Closes the rear of a 40 mm air cylinder, lets the extend air in and helps to brake the piston. Datum: the barrel's rear end; depths run into the barrel.
- Barrel: outside 44 mm, M42 x 1 thread from 2.5 to 9 mm deep, 42.4 mm O-ring bore before it.
- The piston's rear face stops 13 mm deep, on a 37/21 x 5 mm bumper fixed to the cap.
- The piston has a pocket, 14 mm across and 18 deep, with a 12 mm cushion seal near its mouth. The cap must shut that seal over the last 11 mm or so and let the trapped air leak away slowly.
- Supply by G1/8 fitting, with a 6 mm thread, 13 mm across.
- A spanner with two 4 mm pins, 24 mm apart, turns the cap.
- Peak pressure 17 bar. 500 needed yearly.

Turned from 6061-T6 bar, with spear and thread cut in one chucking so that the spear meets the seal squarely.

The spear is 12 mm across and stands 19 mm proud of the cap's inner face. At rest that leaves 3 mm to the pocket's floor, and a tapered tip finds the floating seal. A 6 mm bore through the spear brings in the supply air. When the seal closes on the outside, trapped air can return only through a 0.8 mm hole in the 3 mm wall, 3 mm from the face and clear of the seal at rest. The braking is to be tested.

A seat 1 mm deep holds the bumper and leaves it 4 mm proud. Outside, a 4 mm rim matches the barrel's 44 mm. The port is central and the spanner holes lie outside the fitting, so the fitting can stay in.

The part in CadQuery (millimetres):

```python
"""Rear cap. z = 0 is its inner face, 9 mm deep in the barrel, and z runs rearward, out of the barrel."""

import math
import cadquery as cq


class Thread:
    def __init__(self, d, pitch, drill):
        self.d, self.pitch, self.drill = d, pitch, drill


INCH = 25.4
BREAK = 0.3
G_1_8 = Thread(9.728, INCH / 28, 8.8)  # ISO 228 ports with sealing washers in place of taper pipe threads
M42_FINE = Thread(42, 1, 41)
BARREL_D = 44
SEAT_D = 45
SPIGOT, SPIGOT_RELIEF, SPIGOT_ROOT = 9, 2.5, 40
REAR_SPEAR_D = 12
SPEAR_L = 20
SPEAR_LEAD = 1
REAR_SPEAR_BORE, REAR_SPEAR_FOOT = 6, 16
BLEED_D = 0.8
REAR_BLEED_Z = -3
BUMPER_D = 37
BUMPER_T = 5
BUMPER_PROUD = 4
BUMPER_ROOM = 0.5
BUMPER_SEAT_D, BUMPER_SEAT = BUMPER_D + BUMPER_ROOM, BUMPER_T - BUMPER_PROUD
SPANNER_D, SPANNER_DEPTH, SPANNER_PITCH = 4, 4, 24  # one pin spanner turns piston and rear cap
CAP_RIM, CAP_CHAMFER = 4, 1.5
PORT_TAP, PORT_DRILL = 6.5, 8.5
CAP_L = SPIGOT + CAP_RIM
CAP_TIP = BUMPER_SEAT - SPEAR_L


def pair(pitch, middle=0):
    return [middle - pitch / 2, middle + pitch / 2]


def grid(xs, ys):
    return [(x, y) for x in xs for y in ys]


SPANNER_HOLES = grid(pair(SPANNER_PITCH), [0])


def half_section(points):
    """The sketch of a round piece, from (diameter, z) corners."""
    return cq.Workplane("XZ").polyline([(d / 2, z) for d, z in points]).close()


def ring_section(inner, outer, start, width):
    return half_section([(inner, start), (outer, start), (outer, start + width), (inner, start + width)])


def to_axis(corners):
    return half_section([(0, corners[0][1]), *corners, (0, corners[-1][1])])


def stud(thread, root, tip, shoulder):
    """Corners of a threaded end, from its tip, chamfered to the root, to its shoulder."""
    return [(root, tip), (thread.d, tip + math.copysign((thread.d - root) / 2, shoulder - tip)), (thread.d, shoulder)]


def spear(d, tip, shoulder):
    """Corners of a cushion spear, from its tapered tip to its shoulder."""
    return [(d - 2 * SPEAR_LEAD, tip), (d, tip + 2 * SPEAR_LEAD), (d, shoulder)]


CAP_SPIGOT = stud(M42_FINE, SPIGOT_ROOT, 0, SPIGOT)
CAP_SPEAR = spear(REAR_SPEAR_D, CAP_TIP, 0)

rim = [(BARREL_D, SPIGOT), (BARREL_D, CAP_L - CAP_CHAMFER), (BARREL_D - 2 * CAP_CHAMFER, CAP_L)]
cap = (
    to_axis(CAP_SPEAR + CAP_SPIGOT + rim)
    .revolve()
    .cut(ring_section(SPIGOT_ROOT, SEAT_D, SPIGOT - SPIGOT_RELIEF, SPIGOT_RELIEF).revolve())
    .cut(ring_section(REAR_SPEAR_FOOT, BUMPER_SEAT_D, 0, BUMPER_SEAT).revolve())
)

# Extend port, G1/8, on a free face, its way through the spear, and holes for the pin spanner
cap = (
    cap.faces(">Z")
    .workplane(origin=(0, 0, CAP_L))
    .cskHole(G_1_8.d, G_1_8.d + 2 * BREAK, 90, depth=PORT_TAP)
    .faces(">Z")
    .workplane(origin=(0, 0, CAP_L))
    .cboreHole(REAR_SPEAR_BORE, G_1_8.drill, PORT_DRILL, depth=CAP_L - CAP_TIP)
    .faces(">Z")
    .workplane(origin=(0, 0, CAP_L))
    .pushPoints(SPANNER_HOLES)
    .hole(SPANNER_D, SPANNER_DEPTH)
)

# The bleed hole, short of where the cushion seal comes to rest
bleed = cq.Workplane("YZ", origin=(0, 0, REAR_BLEED_Z)).circle(BLEED_D / 2).extrude(REAR_SPEAR_D / 2)

result = cap.cut(bleed)
```
